A mast's caged ladder hangs in fourteen modules at 2,000 mm pitch, with 100 mm free between them. Design the upright; one part serves both sides, turned end for end.

Heights are from the module's lower end.

- Eight rungs of 25 mm tube at 250 mm pitch, the first at 75 mm, with 460 mm clear between uprights. No weld alone may carry a climber.
- Two crossbars on the shaft, at 512.5 and 1,512.5 mm, each take one M12 bolt per upright, on its side away from the rungs.
- Two shaft joints may each seat 150 mm high or low; the module must shift to match, within 32 mm.
- Cage hoops butt on the climber's side, 42 mm outside the rungs' clear width.

A rung carries 1,500 N. The same load on a resting floor pushes each upright's foot, 50 mm up, toward the shaft with 1,500 × 700 / 975 / 2 = 540 N. Outdoors; 1,680 a year.

Angle 50 × 50 × 4 suits both directions. One leg takes rungs and bolts; the other turns outward, and the hoops butt on it. Sawn to 1,900 mm, it leaves the 100 mm gap.

The rungs pass through eight holes of 25.25 mm in the middle of their leg, so they bear on steel as well as on their welds.

For height there are two rows of twenty-one 13.5 mm holes at 31.25 mm pitch. They reach from 406 mm below 512.5 and 1,512.5 mm to 281 mm above. Two places in each row fall on a rung and are left out. To hang lower, the module takes its bolts in higher holes. Rows that reach only 281 mm each way would lie 125 mm lower on the turned upright, so downward only 156 mm would be left: enough for one low joint, but 144 mm short of the 300 mm that two need. Hence the last four holes at each row's lower end, from 106.25 to 200 mm and from 1,106.25 to 1,200 mm. With them both uprights reach 281 mm downward, within 32 mm of the need.

With the module at its lowest, the foot's push acts 744 mm below the bolt. At a bolt hole about 1,950 mm³ of section modulus remains: 540 × 744 / 1,950 = 206 MPa. The rung hole 31 mm above that bolt leaves only about 1,770 mm³ and bears nearly the same moment, since the floor's stay pulls back higher up, at 1,025 mm: 540 × 744 / 1,770 = 227 MPa. That is within S235 by only 3%, and a load slightly off centre would exceed it. The angle is therefore of S355, in which one upright can take up to 78% of the load before it yields. An off-centre load is to be tested, at this lowest setting.

CAD program (CadQuery, mm):

```python
"""Stile."""

import cadquery as cq

LADDER_PITCH = 2000
LADDER_GAP = 100  # lets a slip joint settle by a tenth of its lap
STILE, STILE_T, STILE_L = 50, 4, LADDER_PITCH - LADDER_GAP  # angle, of S355
RUNG_PITCH = 250
RUNGS = 8
RUNG_ZS = [STILE_L / 2 + (k - (RUNGS - 1) / 2) * RUNG_PITCH for k in range(RUNGS)]
RUNG_HOLE = 25.25  # the rungs, of drawn tube, lie in the stiles, so that no weld alone bears a climber
SETTINGS, SETTING_PITCH = (13, 9), RUNG_PITCH / 8  # below and above a crossbar; the four more below serve the turned stile
SETTING_HOLE, SETTING_GAUGE = 13.5, 30  # ISO 273, medium; from the heel
CROSSBAR_ZS = [rung - 2 * SETTING_PITCH for rung in RUNG_ZS[2 :: RUNGS // 2]]
SETTING_ZS = sorted({bar + k * SETTING_PITCH for bar in CROSSBAR_ZS for k in range(-SETTINGS[0], SETTINGS[1] + 1)} - set(RUNG_ZS))


def angle_section(leg, wall):
    return (
        cq.Workplane("XY")
        .polyline([(0, 0), (leg, 0), (leg, wall), (wall, wall), (wall, leg), (0, leg)])
        .close()
    )


stile = (
    angle_section(STILE, STILE_T)
    .extrude(STILE_L)
    .copyWorkplane(cq.Workplane("XZ"))
    .pushPoints([(STILE / 2, z) for z in RUNG_ZS])
    .hole(RUNG_HOLE, STILE_T)
    .pushPoints([(SETTING_GAUGE, z) for z in SETTING_ZS])
    .hole(SETTING_HOLE, STILE_T)
)

result = stile
```
